An instrument tripod has three sloping legs. A level strut ties each one to the foot of the central mast, so that the legs can't spread. Design that strut.

- Each end is held by an M8 bolt in a fork with 31 mm clear width. The bolts are level and 340 mm apart.
- Round each bolt goes a welded-in steel spacer, 12 mm in diameter.
- At the inner end, the mast's surface is 17 mm beyond the bolt's centre.
- At the outer end, the fork's web slopes at 53° to the ground, 20 mm from the bolt's centre.
- Load: 600 N, pull or push, in the worst gust.
- It stands in rain and frost for years and must be protected inside as well as outside. Its ends are capped after coating.
- 600 a year.

The load is small: at the inner bolt about 115 mm² of wall is left, so 600 N gives 5 MPa. The fork decides the size. Square S235 tube of 30 × 30 × 1.5 mm fills the 31 mm gap and leaves room for the coats.

The tube is sawn to 364 mm, 12 mm beyond each bolt. At the sloping web its upper corner then reaches 12 × sin 53° + 15 × cos 53° = 18.6 mm of the 20 mm available. Cross holes of 12.1 mm take the spacers, which are welded in and let the bolts be tightened without crushing the tube.

Protection inside means hot-dip galvanising. The strut hangs in the zinc by a 10 mm hole in the top of its inner end, which is plugged afterwards. A 6 mm hole underneath, near each end, lets out water that gets past the caps. Powder coating follows.

The model, in OpenSCAD:

```openscad
// Brace.

$fn = 96;
eps = 0.01;

LOOSE = 0.1;
HUB_Z = 225;
// square tube of legs and braces; pin to end
TUBE_W = 30;
TUBE_WALL = 1.5;
TUBE_R = 3;
TUBE_END = 12;
// underneath, between each pin and its cap
WEEP_D = 6;
WEEP_X = 4;
HANG_D = 10;  // in top of the brace's inner end: it hangs by it in the zinc, and a plug shuts it
LEG_ANGLE = 53;
LEG_PITCH = 908;
CRUSH_D = 12;  // spacer, welded in, that keeps each bolt from crushing its tube
CLEVIS_PIN = 23;
LEG_TOP_R = 62;
BRACE_IN_R = 52;
FOOT_PIN_Z = 24;
FOOT_PIN_R = LEG_TOP_R + LEG_PITCH * cos(LEG_ANGLE);
BRACE_Z = HUB_Z + CLEVIS_PIN;
BRACE_OUT_R = FOOT_PIN_R - (TUBE_W / 2 + CLEVIS_PIN + (BRACE_Z - FOOT_PIN_Z) * cos(LEG_ANGLE)) / sin(LEG_ANGLE);
BRACE_PITCH = round(BRACE_OUT_R - BRACE_IN_R);

module hole(d, depth) {
    translate([0, 0, -depth - eps])
        cylinder(d = d, h = depth + 2 * eps);
}

module rounded_square(w, r) {
    offset(r = r)
        square(w - 2 * r, center = true);
}

module strut_pivots(pitch) {
    for (x = [0, pitch])
        translate([x, -TUBE_W / 2, 0])
            rotate([90, 0, 0])
                children();
}

module strut_weeps(pitch) {
    for (x = [-WEEP_X, pitch + WEEP_X])
        translate([x, 0, -TUBE_W / 2])
            rotate([180, 0, 0])
                children();
}

module strut(pitch) {
    difference() {
        translate([-TUBE_END, 0, 0])
            rotate([90, 0, 90])
                linear_extrude(pitch + 2 * TUBE_END)
                    difference() {
                        rounded_square(TUBE_W, TUBE_R);
                        rounded_square(TUBE_W - 2 * TUBE_WALL, TUBE_R - TUBE_WALL);
                    }
        strut_pivots(pitch)
            hole(CRUSH_D + LOOSE, TUBE_W);
        strut_weeps(pitch)
            hole(WEEP_D, TUBE_WALL);
    }
}

module brace() {
    difference() {
        strut(BRACE_PITCH);
        translate([0, 0, TUBE_W / 2])
            hole(HANG_D, TUBE_WALL);
    }
}

brace();
```
